To empty a chiller, the user pushes a hose of 8 mm bore onto this part by hand, with up to 60 N and without a clamp. It sits on the end of a horizontal 316 tube, 8 mm outside and 6 mm inside, which ends 38.6 mm behind the cabinet's rear wall; the rear grille, with an opening round the part, has its outer face 44 mm behind that wall, and the hose must be easy to reach from there. Water or glycol at −20 to 70 °C drains through it under a head of at most 0.25 m, the valve before it has a 5 mm passage, and 2,000 are needed a year.

A short barb turned from 316 bar does the job and can be welded to the tube. The front end is a socket of 8.1 mm, 4 mm deep. Its floor rests on the tube's end, so the push of the hose goes straight into the tube and not through the weld. The collar round the socket is 10 mm across, which leaves a wall of (10 − 8.1) / 2 = 0.95 mm, close to the tube's 1 mm, so both heat alike in welding. The collar's shoulder also stops the hose.

Three barbs with 9.4 mm crests stretch the 8 mm hose by 17.5%. That is enough without a clamp: a head of 0.25 m is 2.5 kPa, which pushes the hose off with only 0.13 N.

The bore is 5 mm, like the valve's passage, and leaves 1.5 mm of wall between the crests. At 24 mm long, the part stands 14.6 mm out of the grille.

The part in CadQuery (millimetres):

```python
"""Drain outlet. z = 0 is the socket's open end, 34.6 mm behind the cabinet's rear wall; z points to the rear."""

import cadquery as cq

ELBOW_SOCKET = 4
OUTLET_L = 24


def barbs(root, crest, tip, count=3, pitch=5.5):
    """Outline of a hose barb that ends at z = tip."""
    rise = (crest - root) / 2
    return [p for k in range(count, 0, -1) for p in ((root / 2, tip - k * pitch), (crest / 2, tip - k * pitch + rise))] + [(root / 2, tip)]


DRAIN_OUTLET = [(2.5, ELBOW_SOCKET), (4.05, ELBOW_SOCKET), (4.05, 0), (5, 0), (5, 6), (4, 6), *barbs(8, 9.4, OUTLET_L), (2.5, OUTLET_L)]

result = (
    cq.Workplane("XZ")
    .polyline(DRAIN_OUTLET)
    .close()
    .revolve(360, (0, 0, 0), (0, 1, 0))
)
```
